A drive wheel of a field robot is held from one side only, by a steel leg. Design the housing that carries its axle bearings; ten a year. Distances are inboard from the leg's inner face.

The leg wall is 11 mm thick, with a 72.3 mm hole and four 9 mm holes on a 100 mm circle round it. Two 6206 bearings, 30 x 62 x 16, sit at -3 to 13 and at 50 to 66. The outer ring of the first must be held fast; that of the second must be free to move along the axle. A 40 x 62 x 7 lip seal sits at 67 to 74.

The wheel's hub flange turns at 78. The rim leaves a clear bore of 170 mm round the housing. The wheel loads the axle with up to 1,030 N at 98, and the chain pulls with up to 2.5 kN at -36.4. Mud and water reach the wheel side.

Both bearings and the seal have the same outside diameter, so one turned piece can hold all three in line. I turn it from a 6061-T6 slug.

The bore at the leg end is 61.97 mm, a press fit for the fixed ring. At the wheel end it is 62.02 mm, so that ring floats, with 0.2 mm of end room. Between them a 55 mm waist leaves a shoulder for each. The seal presses into the mouth of the wider bore, and the housing ends at 74, 4 mm short of the turning hub.

The barrel is 76 mm outside, a 7 mm wall. A flange 120 mm wide and 10 thick lies against the leg, and a 72 mm spigot 3 mm long centres it in the hole. Wheel and chain bend the joint with at most 101 + 91 = 192 N m. Over bolts 70.7 mm apart that is 1.4 kN each, little for M8. The 6061 is left bare.

The model, in CadQuery:

```python
"""Axle housing.

z is the distance from the robot's middle: the leg's inner face lies at z = 660, and the wheel end at z = 586.
"""

import math
import cadquery as cq

DIAGONAL = math.sqrt(0.5)
LEG_IN = 660
HOUSING_X, HOUSING_D, HOUSING_FLANGE, HOUSING_FLANGE_T, HOUSING_PCD, HOUSING_PILOT = 586, 76, 120, 10, 100, 72
AXLE_BEARING = (30, 62, 16)  # 6206
AXLE_BEARING_X = (HOUSING_X + 8, LEG_IN + 3 - AXLE_BEARING[2])
SEAT_GRIP = 0.03
SEAT_PLAY, END_FLOAT = 0.02, 0.2  # round a floating outer ring, and along it
SIDES = {-1: "left", 1: "right"}


def shaft_section(start, *steps, edge=1):
    """The half section of a stepped shaft from (diameter, end) steps, with a lead-in chamfer on every shoulder."""
    points = [(0, start)]
    for k, (d, end) in enumerate(steps):
        r = d / 2
        low = min(edge, (r - (steps[k - 1][0] / 2 if k else 0)) / 3)
        high = min(edge, (r - (steps[k + 1][0] / 2 if k + 1 < len(steps) else 0)) / 3)
        low, high = round(low, 1), round(high, 1)
        points += [(r - low, start), (r, start + low)] if low > 0 else [(r, start)]
        points += [(r, end - high), (r - high, end)] if high > 0 else [(r, end)]
        start = end
    return points + [(0, start)]


HOUSING_HOLES = [(HOUSING_PCD / 2 * DIAGONAL * a, HOUSING_PCD / 2 * DIAGONAL * b) for a in SIDES for b in SIDES]
FLOATING_R, FIXED_R = (AXLE_BEARING[1] + SEAT_PLAY) / 2, (AXLE_BEARING[1] - SEAT_GRIP) / 2
HOUSING_END, HOUSING_WAIST, FLOATING_END = LEG_IN + 3, 55, AXLE_BEARING_X[0] + AXLE_BEARING[2] + END_FLOAT
HOUSING = shaft_section(HOUSING_X, (HOUSING_D, LEG_IN - HOUSING_FLANGE_T), (HOUSING_FLANGE, LEG_IN), (HOUSING_PILOT, HOUSING_END), edge=0.8)[1:-1] + [
    (FIXED_R + 0.8, HOUSING_END), (FIXED_R, HOUSING_END - 0.8), (FIXED_R, AXLE_BEARING_X[1]), (HOUSING_WAIST / 2, AXLE_BEARING_X[1]),
    (HOUSING_WAIST / 2, FLOATING_END), (FLOATING_R, FLOATING_END), (FLOATING_R, HOUSING_X + 0.8), (FLOATING_R + 0.8, HOUSING_X)]

housing = (
    cq.Workplane("XZ")
    .polyline(HOUSING)
    .close()
    .revolve(360, (0, 0, 0), (0, 1, 0))
    .copyWorkplane(cq.Workplane("XY", origin=(0, 0, LEG_IN)))
    .pushPoints(HOUSING_HOLES)
    .hole(9)
)

result = housing
```
